A 5.6 kg battery pack, 160 mm wide, 200 mm long and 100 mm high with 2 mm chamfers on its edges, slides from behind into a mobile robot, and this part gives it a floor and a front stop. From a datum on the robot's base plate under the pack's middle, the pack's front face must come to rest 100 mm ahead; M5 threads in the plate lie 94 mm to each side, 52 mm ahead and behind, and the same screws hold the feet of a strap, which cover 35 to 68 mm ahead and behind and reach 102 mm out. A crash at full speed presses the pack forward with 560 N, a circuit board begins 110 mm ahead, and the yearly need is 1,000.

One piece of 2 mm DC01 sheet with a single bend covers both jobs, and at 1,000 a year it needs no tool.

The floor is a strip 120 mm wide; nothing asks for support across the pack's full width. Two cross ears, 33 mm long and 204 mm wide overall, lie exactly under the strap's feet, so four screws clamp strap and tray together.

The lip's inner face is 100 mm ahead of the datum and its outer face 102 mm, clear of the circuit board. It stands 24 mm above the base plate. The inner bend radius is 2 mm, and the pack's chamfer clears it, so the pack seats on the flat of the lip.

In the crash the pack presses the lip evenly, about 10 mm above the bend: 560 × 10 / 80 = 70 MPa. The rear stays open for the pack to slide in. The sheet is zinc-plated all over.

The part in FreeCAD (millimetres):

```python
"""Battery tray. The battery slides in from behind, against the lip."""

import math

import FreeCAD as App
import Part
from FreeCAD import Vector

CLEAR = {3: 3.4, 4: 4.5, 5: 5.5, 6: 6.6, 8: 9, 10: 11}  # ISO 273 medium
THIN = 2
BATTERY = (160, 200, 100)
STRAP_HALF, STRAP_FOOT, STRAP_GAP, STRAP_SCREW = 68, 102, 35, (94, 52)
SIDES = (-1, 1)


def corners(x, y):
    return [(i * x, j * y) for j in SIDES for i in SIDES]


def holes(t, *rows):
    """Round holes, t deep, from (diameter, points) rows; a tapped hole has its thread's diameter."""
    return [Part.makeCylinder(d / 2, t, Vector(x, y, 0)) for d, points in rows for x, y in points]


def folded(points, t):
    """The L section of bent sheet, t thick, from the corners of its middle line; the inner radius is t."""
    (y0, top), (_, z0), (y1, _) = points
    h = t / 2
    yc, zc = y0 + 1.5 * t, z0 + 1.5 * t  # centre of the bend

    def bend(r):
        s = r * math.sqrt(0.5)
        return Part.Arc(Vector(0, yc - r, zc), Vector(0, yc - s, zc - s), Vector(0, yc, zc - r)).toShape()

    outer = [Vector(0, y0 - h, top), Vector(0, y0 - h, zc)]
    floor = [Vector(0, yc, z0 - h), Vector(0, y1, z0 - h), Vector(0, y1, z0 + h), Vector(0, yc, z0 + h)]
    inner = [Vector(0, y0 + h, zc), Vector(0, y0 + h, top), outer[0]]
    edges = [
        *Part.makePolygon(outer).Edges,
        bend(2 * t),
        *Part.makePolygon(floor).Edges,
        bend(t),
        *Part.makePolygon(inner).Edges,
    ]
    return Part.Face(Part.Wire(edges))


t, y = THIN, BATTERY[1] / 2 + THIN / 2
width = BATTERY[0] - 40
section = folded([(-y, 24), (-y, t / 2), (BATTERY[1] / 2, t / 2)], t)
section.translate(Vector(-width / 2, 0, 0))
tray = section.extrude(Vector(width, 0, 0))

straps = []
for start in (-STRAP_HALF, STRAP_GAP):
    strap = Part.makeBox(2 * STRAP_FOOT, STRAP_HALF - STRAP_GAP, t, Vector(-STRAP_FOOT, start, 0))
    upright = [e for e in strap.Edges if e.BoundBox.ZLength > t / 2]
    straps.append(strap.makeFillet(4, upright))
tray = tray.multiFuse(straps).removeSplitter()

tray = tray.cut(holes(t, (CLEAR[5], corners(*STRAP_SCREW))))

result = tray
Part.show(result)
```
